Two magnets in the back of a children's toy must be shut in for good, since swallowed magnets injure. Your part is the closure.

Each magnet is 8 mm across, 2 mm thick and weighs 0.75 g. They lie in two round pockets of 8.2 mm diameter and 2.6 mm depth, with their centres 10.4 mm apart. The pockets are sunk in two ABS bosses of 10.8 mm diameter that run into each other and end in one flat face, which is the datum. Each pocket has a 0.3 mm chamfer at its mouth.

A fall on the floor throws each magnet against the closure with about 3 N. The magnets shouldn't rattle, and nobody will ever need to take them out. We need 10,000 closures a year.

Nobody needs to reopen the pockets, so the cap is welded on by ultrasound. That asks for the same plastic as the bosses, ABS, and it is injection moulded.

One cap closes both pockets, which makes one part to handle and one weld. Its plate is 1.2 mm thick and a slot shape of 21.2 by 10.8 mm, which just covers both bosses, so the whole face of the bosses is there to weld to. That face is flat, and ultrasound needs a ridge that melts first: with a flat plate too, the weld would be patchy and could let a magnet out. So the plate has a ridge round each plug: a ring of 9.6 mm diameter, 0.5 mm wide at its foot and 0.25 mm high, with a sharp crest. What melts has room in the pockets' chamfers.

Two round plugs of 8 mm diameter stand on the plate, 10.4 mm apart. They enter the pockets with 0.1 mm play all round and so place the cap before welding. A magnet leaves 0.6 mm of its pocket empty; the plugs are 0.55 mm high and fill all but 0.05 mm, which stops the rattle without holding the plate off its seat. Their edges are square: the pockets' chamfers are enough to find the holes, and square plugs reach 0.3 mm deep before the ridges melt, where the play is 0.1 mm. With a 0.3 mm chamfer on the plugs too, their full diameter would end 0.25 mm deep, still within the pockets' own 0.3 mm chamfers. The play would be 0.15 mm with the cap seated, and 0.4 mm while it stands on its ridges.

CAD program (build123d, mm):

```python
"""Magnet cap."""

import functools
from build123d import *

MAGNET_D = 8
MAGNET_T = 2
MAGNET_X = 5.2
MAGNET_Y = 40.2
CAP_Y = 37.6
CAP_T = 1.2
RIDGE_D = 9.6
RIDGE_W = 0.5
RIDGE_H = 0.25


@functools.cache
def make_magnet_cap():
    with BuildPart() as cap:
        with BuildSketch():
            SlotCenterToCenter(2 * MAGNET_X, MAGNET_D + 2.8)
        extrude(amount=-CAP_T)
        with BuildSketch(), GridLocations(2 * MAGNET_X, 0, 2, 1):
            Circle(MAGNET_D / 2)
        extrude(amount=MAGNET_Y - MAGNET_T - CAP_Y - 0.05)
        for x in (-MAGNET_X, MAGNET_X):  # a ridge round each plug, which melts away in the weld
            inner, outer = x + (RIDGE_D - RIDGE_W) / 2, x + (RIDGE_D + RIDGE_W) / 2
            with BuildSketch(Plane.XZ):
                Polygon((inner, 0), (outer, 0), (x + RIDGE_D / 2, RIDGE_H), align=None)
            revolve(axis=Axis((x, 0, 0), (0, 0, 1)))
    return cap.part


result = make_magnet_cap()
```
